A drone's electronics bay is closed from below by one removable piece, which also carries the battery. Datum: bay centre; y to the rear.

- It screws to eight M3 standoffs at (±20, ±129) and (±23, ±65).
- The bay's side walls stand on it. Their outer faces are at x = ±33 for |y| < 25, at ±28 from |y| = 33 to 70, and taper to ±25 at the ends. A peg on each wall, 2.9 mm thick and 2.5 long, points down at (±29, 0).
- A battery carrier hangs 2 mm below on M3 screws from underneath, at (±13, -41) and (±13, 89). Their threads belong in this piece.
- Straps slide through that 2 mm gap, so nothing may stick out below.
- Battery: 0.68 kg, at 4 g.
- The whole drone weighs 4.1 kg and has no legs: it stands and lands on the battery.
- Warm air from the boards must get out.
- Keep it light. 60 a year.

The pack pulls with 0.68 × 9.81 × 4 = 27 N, spread over four screws. A landing pushes harder: the other 3.42 kg give 3.42 × 9.81 × 4 = 134 N at the same 4 g. If the front two screws took it all, 67 N a side, 24 mm from one standoff and 106 mm from the next, would bend the 11 mm strip beside the windows with 67 × 24 × 106 / 130 = 1310 N mm. That is 1310 / (11 × 3² / 6) = 79 MPa, against a yield of about 500 MPa, so stiffness matters more than strength. I rout the floor from 3 mm 7075-T6 plate. Its outline follows the walls and is 268 mm long.

Steel threads stand repeated tightening better than six turns cut in 3 mm of aluminium, so the battery screws go into self-clinching nuts in 4.2 mm holes. These must be the hardened stainless kind made for hard sheet, since plain ones do not clinch in 7075-T6. Eight countersinks on the underside keep the floor's own screws flush and the strap gap free. Two 3.4 mm holes take the walls' pegs, which are shorter than the plate is thick.

Four windows, each 34 mm wide, let the air out and save about 40 g, nearly a third of the plate. I place them around the nuts: the bar at y = -41 is 12 mm wide, and the last window ends 6 mm short of y = 89. Each nut so has 6 mm from its centre to the nearest window, enough for the metal to flow into its groove without bulging the edge.

The model, in CadQuery:

```python
"""Floor."""

import math

import cadquery as cq

M3_CLEAR = 3.4
M3_SINK = 6.8
M3_PRESS = 4.2
FLOOR_T = 3
END_POST, MID_POST = (20, 129), (23, 65)
PEG_X = 29
END_W, END_Y = END_POST[0] + 5, END_POST[1] + 5
SIDE_W, BELLY_W, BELLY_Y, SHOULDER_Y = 28, 33, 25, 33  # half widths of the bay, and where they change
FLOOR_WINDOWS, FLOOR_WINDOW_W = [(-80, -47), (-35, 2), (8, 45), (51, 83)], 34  # from y to y: they lighten the floor and let the air out
POSTS = [(i * x, j * y) for x, y in (END_POST, MID_POST) for j in (-1, 1) for i in (-1, 1)]
TRAY_Y = 24
TRAY_HOLES = [(x, y) for y in (-65, 65) for x in (-13, 13)]


def rounded(corners):
    """A closed outline from corners (x, y, radius)."""
    points = [cq.Vector(x, y) for x, y, _ in corners]
    arcs = []
    for i, (_, _, r) in enumerate(corners):
        back = (points[i - 1] - points[i]).normalized()
        ahead = (points[(i + 1) % len(points)] - points[i]).normalized()
        setback = r / math.tan(back.getAngle(ahead) / 2)
        start, end = points[i] + back * setback, points[i] + ahead * setback
        arcs.append(((start.x, start.y), (end.x, end.y)))

    outline = cq.Workplane("XY").moveTo(*arcs[-1][1])
    for start, end in arcs:
        outline = outline.lineTo(*start).tangentArcPoint(end, relative=False)
    return outline.close()


def about_x(half):
    return half + [(x, -y, r) for x, y, r in reversed(half)]


def about_y(half):
    return half + [(-x, *rest) for x, *rest in reversed(half)]


def about_both(quarter):
    return about_x(about_y(quarter))


floor = rounded(
    about_both([(BELLY_W, BELLY_Y, 6), (SIDE_W, SHOULDER_Y, 6), (SIDE_W, MID_POST[1] + 5, 40), (END_W, END_Y, 5)])
).extrude(FLOOR_T)

for start, end in FLOOR_WINDOWS:
    window = (
        cq.Workplane("XY")
        .box(FLOOR_WINDOW_W, end - start, FLOOR_T, centered=(True, True, False))
        .edges("|Z")
        .fillet(5)
        .translate((0, (start + end) / 2, 0))
    )
    floor = floor.cut(window)

floor = (
    floor.faces(">Z")
    .workplane(origin=(0, 0, 0))
    .pushPoints([(x, TRAY_Y + y) for x, y in TRAY_HOLES])
    .hole(M3_PRESS)
    .faces(">Z")
    .workplane(origin=(0, 0, 0))
    .pushPoints([(PEG_X, 0), (-PEG_X, 0)])
    .hole(M3_CLEAR)
    .faces("<Z")
    .workplane(origin=(0, 0, 0))
    .pushPoints(POSTS)
    .cskHole(M3_CLEAR, M3_SINK, 90)
)

result = floor
```
